Seal the hatch over the pump room of a floating oil skimmer. A flat 2 mm lid is screwed down metal to metal on a frame with a groove 4.4 mm wide and 2.7 deep; the screws stand outside the groove, up to 98 mm apart.

Take the middle of the groove's aft side as datum. The groove runs 185 mm to each side, 60 forward, inward to 43 from the centre line, forward to 105, and straight across. Its corners have a 4 mm radius on the centre line. Sea water and oil reach the joint, which should hold to IP67, and the lid is opened for service. Thirty a year.

A thin lid held every 98 mm can't press a solid rubber cord evenly, so the seal must be soft. I use closed-cell nitrile sponge, which bears oil and soaks up no water.

The section is 4 × 4 mm. The lid stops on the frame, so the sponge is squeezed from 4 to 2.7 mm, about a third, whatever the screws' torque. Its 16 mm² goes into a groove of 11.9 mm². Solid rubber would not fit there, but the sponge's cells give way. At 4 mm wide it drops into the 4.4 mm groove without stretching.

It is cut from sheet by water jet or knife as one endless ring that follows the groove's line, so there is no glued joint to leak. It must not be laser-cut: nitrile sponge is commonly blended with PVC, which gives off hydrogen chloride when it burns.

The model, in CadQuery:

```python
"""Rear gasket. The middle of the groove's aft side is at x = 0, y = 225; y points aft, and the underside lies on z = 0."""

import cadquery as cq

WIDTH = 640
PONTOON = 120
SKIN = 2
BAY = WIDTH / 2 - PONTOON  # half the clear width between the pontoons
FRAME_W = 19
WELL_Y, STERN_Y, BULGE_HALF = 150, 240, 58
GASKET = 4
GROOVE_INSET = 15
PUMP_HATCH_Y = 124


def track(line, width):
    """A band of that width along a sketch's outline."""
    return cq.Workplane("XY").add(line.offset2D(width / 2)).add(line.offset2D(-width / 2)).toPending()


def rear_seal_line():
    side, bulge = BAY - GROOVE_INSET, BULGE_HALF - GROOVE_INSET
    well, stern = WELL_Y + GROOVE_INSET, STERN_Y - GROOVE_INSET
    front = PUMP_HATCH_Y - FRAME_W + GROOVE_INSET
    ring = cq.Wire.makePolygon(
        [
            cq.Vector(x, y, 0)
            for x, y in [
                (-side, well),
                (-bulge, well),
                (-bulge, front),
                (bulge, front),
                (bulge, well),
                (side, well),
                (side, stern),
                (-side, stern),
            ]
        ],
        close=True,
    )
    return ring.fillet2D(2 * SKIN, ring.Vertices())


line = rear_seal_line()

gasket = track(line, GASKET).extrude(GASKET)

result = gasket
```
